A plastic hand knob needs a stem that screws a centrifuge rotor to its drive hub. Measure everything from the knob's lower, pressing face.

Upwards, the stem must be held in the knob's core, within 20 mm diameter and 22.5 mm height, and must never turn in it. Downwards come:

- a washer 1.5 mm thick with an 11.4 mm hole, which must turn freely and float 0.3 mm;
- a sleeve 29.2 mm long, tapped 3/8-16 UNC in its upper 17 mm, which traps the washer and needs a face to tighten against;
- the hub, tapped 3/8-16 UNC from 33.5 mm down, 20 mm deep. Engage at least 9.5 mm.

The full thread must end above 44.5 mm, so that it cannot catch when the rotor is not seated. The user finds the hub's thread blind.

Loads are 3 N·m and 1.1 kN. It meets steam and ethanol. Yearly need: 600.

Steam and a hand-worked thread call for stainless; 303 cuts freely, and the whole stem is turned, threaded and knurled in one chucking, then passivated.

The head is 18.5 mm across and 18 mm long, knurled so that the knob can be moulded over it and cannot slip. Below it an 11 mm shank carries the washer and ends in a shoulder 1.8 mm under the datum: 1.5 mm of washer plus 0.3 mm of float. The sleeve tightens against that shoulder. A relief groove, 7.5 mm across and 3.2 mm wide, lets the thread run out so the sleeve seats. At this weakest section 1.1 kN gives 25 MPa, and the full 3 N·m gives 36 MPa in shear, besides the pull of the tightened sleeve.

The full thread ends 43.5 mm down. That engages 10 mm in the hub and stays 1 mm short of the limit. Beyond it a plain, rounded nose, 7.5 mm across, enters the tapped hole first and lines the thread up.

The part in build123d (millimetres):

```python
"""Stem."""

from build123d import *

LID_T = 4.5
LIP_H = 3.5
BOSS_H = 3.5
RECESS_DEPTH = 7.5
BOSS_Z = -LIP_H - BOSS_H
RECESS_Z = BOSS_Z + RECESS_DEPTH
WASHER_T = 1.5
THREAD_D, PITCH, STICK_OUT = 9.525, 25.4 / 16, 15
RELIEF_D, RELIEF_W = 7.5, 3.2
NOSE_D, NOSE_L = 7.5, 2.5
SHANK_D, SHOULDER_Z = 11, -WASHER_T - 0.3  # the washer rides here, trapped by the sleeve
HEAD_D, HEAD_Z, HEAD_H = 18.5, 4, 18  # knurled
BARREL_L = 21.5
END_PLAY = 2.5 * PITCH  # of the knob in the lid
SLEEVE_Z = RECESS_Z - END_PLAY - BARREL_L - LID_T - WASHER_T
TIP_Z = SLEEVE_Z - STICK_OUT
STEM_THREAD = [(NOSE_D / 2, TIP_Z, 1.2), (NOSE_D / 2, TIP_Z + NOSE_L - 1), (THREAD_D / 2, TIP_Z + NOSE_L), (THREAD_D / 2, SHOULDER_Z)]
STEM_SHANK = [(SHANK_D / 2, SHOULDER_Z), (SHANK_D / 2, HEAD_Z, 0.8), (HEAD_D / 2, HEAD_Z, 0.5)]
STEM_HEAD = [(HEAD_D / 2, HEAD_Z + HEAD_H - 1), (HEAD_D / 2 - 1, HEAD_Z + HEAD_H)]


def half_section(*corners):
    """The sketch of a turned shape, on the XZ plane."""
    with BuildSketch(Plane.XZ) as section:
        Polygon(*[corner[:2] for corner in corners], align=None)
        for r, z, *rounded in corners:
            if rounded:
                fillet(section.vertices().sort_by_distance((r, z, 0))[0], *rounded)
    return section.sketch


def groove(root_d, top, width):
    """What a grooving blade takes out of a shaft."""
    with BuildPart() as cut:
        revolve(half_section((root_d / 2, top), (root_d, top), (root_d, top - width), (root_d / 2, top - width)))
    return cut.part


with BuildPart() as stem:
    revolve(half_section((0, TIP_Z), *STEM_THREAD, *STEM_SHANK, *STEM_HEAD, (0, HEAD_Z + HEAD_H)))
    add(groove(RELIEF_D, SHOULDER_Z, RELIEF_W), mode=Mode.SUBTRACT)

result = stem.part
```
